A robot vacuum cleaner with a round nose of 155 mm radius parks against its charging dock, whose upper housing is wanted at 50,000 a year, no higher than 90 mm. Heights are from the floor, y from the dock's front edge; the parked nose reaches y 79 mm. The base ends at height 15.5 mm; its sides pass 73 mm from the middle at y 56 and flare by 12°, and its back is an arc of 137 mm radius about y -7. Two towers at y 96, 46 mm each side, reach 64 mm and take 2.9 mm screws from below; an upright circuit board at y 110, 60 mm wide, ends at 55.5 mm. An infrared window 120 mm wide fills the front up to 58 mm, and an M8 charging socket sits in the right side at y 85, height 23 mm.

The front should follow the robot's nose, so I hollow it to a radius of 157 mm, 2 mm more than the nose. The other sides continue the base, 0.3 mm inside its outline.

The cover is an ABS box with 2 mm walls that reaches a height of 80 mm, drafted by 1° so that it leaves the mould. Two bosses hang from the roof to meet the towers at 64 mm, and the screws come from below, out of sight. Two thin ribs end 0.2 mm above the circuit board and keep it in its slots without another screw.

The window's opening runs down to the lower edge. The mould's core can then rise through it, and the pane slips in from below. Only the socket's 8.2 mm hole needs a side pin, which stands square to the flared wall.

The model, in OpenSCAD:

```openscad
// Dock cover.

$fn = 96;

DRAFT = 1;
RIB_DRAFT = 0.6;
PILOT = 2.3;
BOSS = 6.2;
DOCK_W = 146;
DOCK_L = 130;
DOCK_H = 80;
DOCK_BOW_R = 137;
DOCK_FACE_Y = 80;
DOCK_FACE_R = 157;
DOCK_WAIST_Y = 56;
DOCK_FLARE = 12;  // the sides spread toward the back
RAMP_Z = 15.5;
DOCK_WINDOW_W = 120;
DOCK_WINDOW_Z = 58;
DOCK_JACK = [85, 23];
DOCK_TOWERS = [[-46, 96], [46, 96]];
DOCK_TOWER_Z = 64;
DOCK_BOARD_Y = 110;
DOCK_BOARD_H = 40;

WALL = 2;
PLAY = 0.3;      // at the sides and the bow
CORNER = 10.7;
TOP_FILLET = 1.5;
eps = 0.01;

// Half the dock's width behind its waist.
function dock_half(y) = DOCK_W / 2 + (y - DOCK_WAIST_Y) * tan(DOCK_FLARE);

function arc(centre, r, start, end, n) =
    [for (i = [0:n]) let (a = start + (end - start) * i / n) centre + r * [cos(a), sin(a)]];

// An arc without its end points, which belong to the corners beside it.
function inner_arc(centre, r, start, end, n) =
    [for (i = [1:n - 1]) let (a = start + (end - start) * i / n) centre + r * [cos(a), sin(a)]];

// The centre of a right corner: on a line along the side, at distance r from a point.
function corner_centre(from, r) =
    let (
        start = [dock_half(DOCK_WAIST_Y) - (PLAY + CORNER) / cos(DOCK_FLARE), DOCK_WAIST_Y],
        way = [sin(DOCK_FLARE), cos(DOCK_FLARE)],
        v = start - from,
        b = v * way
    )
    start + way * (sqrt(b * b - v * v + r * r) - b);

bow_centre = [0, DOCK_L - DOCK_BOW_R];
face_centre = [0, DOCK_FACE_Y - DOCK_FACE_R];
back = corner_centre(bow_centre, DOCK_BOW_R - PLAY - CORNER);
front = corner_centre(face_centre, DOCK_FACE_R + CORNER);
bow_angle = atan2(back[1] - bow_centre[1], back[0] - bow_centre[0]);
face_angle = atan2(front[1] - face_centre[1], front[0] - face_centre[0]);

// The rounded plan, counterclockwise; all insets share the corners' centres.
function housing_plan(inset = 0) =
    let (r = CORNER - inset)
    concat(
        arc(front, r, face_angle - 180, -DOCK_FLARE, 24),
        arc(back, r, -DOCK_FLARE, bow_angle, 24),
        inner_arc(bow_centre, DOCK_BOW_R - PLAY - inset, bow_angle, 180 - bow_angle, 64),
        arc([-back[0], back[1]], r, 180 - bow_angle, 180 + DOCK_FLARE, 24),
        arc([-front[0], front[1]], r, 180 + DOCK_FLARE, 360 - face_angle, 24),
        inner_arc(face_centre, DOCK_FACE_R + inset, 180 - face_angle, face_angle, 64)
    );

// How far the draft has moved a wall inward at a height.
function draft_inset(z) = (z - RAMP_Z) * tan(DRAFT);

// A solid through the plans at the given levels, each [inset, z].
module housing(levels) {
    n = len(housing_plan());
    top = (len(levels) - 1) * n;
    polyhedron(
        points = [for (level = levels) for (p = housing_plan(level[0])) [p[0], p[1], level[1]]],
        faces = concat(
            [[for (i = [0:n - 1]) i]],
            [for (k = [0:len(levels) - 2]) for (i = [0:n - 1])
                let (a = k * n + i, b = k * n + (i + 1) % n)
                [a, a + n, b + n, b]],
            [[for (i = [n - 1:-1:0]) top + i]]
        ),
        convexity = 4
    );
}

module housing_outside() {
    z = DOCK_H - TOP_FILLET;
    inset = draft_inset(z) + TOP_FILLET / cos(DRAFT);
    steps = 16;
    housing(concat(
        [[0, RAMP_Z]],
        [for (i = [0:steps])
            let (a = DRAFT + (90 - DRAFT) * i / steps)
            [inset - TOP_FILLET * cos(a), z + TOP_FILLET * sin(a)]]
    ));
}

module housing_inside() {
    housing([for (z = [RAMP_Z - eps, DOCK_H - WALL]) [WALL + draft_inset(z), z]]);
}

// The sides run on below the rim, so only the top corners are round there.
module dock_opening() {
    half = DOCK_WINDOW_W / 2;
    top = DOCK_WINDOW_Z;
    bottom = top - 2 * (top - RAMP_Z + 1);
    offset(r = 4) offset(delta = -4)
        polygon([[-half - 2, bottom], [half + 2, bottom], [half, top], [-half, top]]);
}

// A round boss that has its diameter at the tip and grows toward its root.
module boss(d, tip, root) {
    h = root - tip;
    translate([0, 0, tip])
        cylinder(h = h, r1 = d / 2, r2 = d / 2 + h * tan(RIB_DRAFT));
}

// A rib that has its size at the tip and grows toward its root.
module rib(length, width, tip, root) {
    h = root - tip;
    growth = 2 * h * tan(RIB_DRAFT);
    translate([0, 0, tip])
        linear_extrude(height = h, scale = [1 + growth / length, 1 + growth / width])
            square([length, width], center = true);
}

// A cored hole that has its diameter at the mouth.
module core(d, mouth, end) {
    translate([0, 0, mouth - eps])
        cylinder(
            h = end - mouth + eps,
            r1 = d / 2 + eps * tan(RIB_DRAFT),
            r2 = d / 2 - (end - mouth) * tan(RIB_DRAFT)
        );
}

difference() {
    union() {
        difference() {
            housing_outside();
            housing_inside();
            translate([0, 90, 0])
                rotate([90, 0, 0])
                    linear_extrude(height = 35)
                        dock_opening();
        }
        for (p = DOCK_TOWERS)
            translate(p) boss(BOSS, DOCK_TOWER_Z, DOCK_H - 1);
        // ribs that hold the board down
        for (x = [-20, 20])
            translate([x, DOCK_BOARD_Y + 1])
                rib(1.2, 8, RAMP_Z + DOCK_BOARD_H + 0.2, DOCK_H - 1);
    }
    for (p = DOCK_TOWERS)
        translate(p) core(PILOT + 0.1, DOCK_TOWER_Z, DOCK_H - 2);
    // The socket in the right side.
    translate([dock_half(DOCK_JACK[0]), DOCK_JACK[0], DOCK_JACK[1]])
        rotate([0, 90, -DOCK_FLARE])
            translate([0, 0, -4])
                cylinder(h = 5, d = 8.2);
}
```
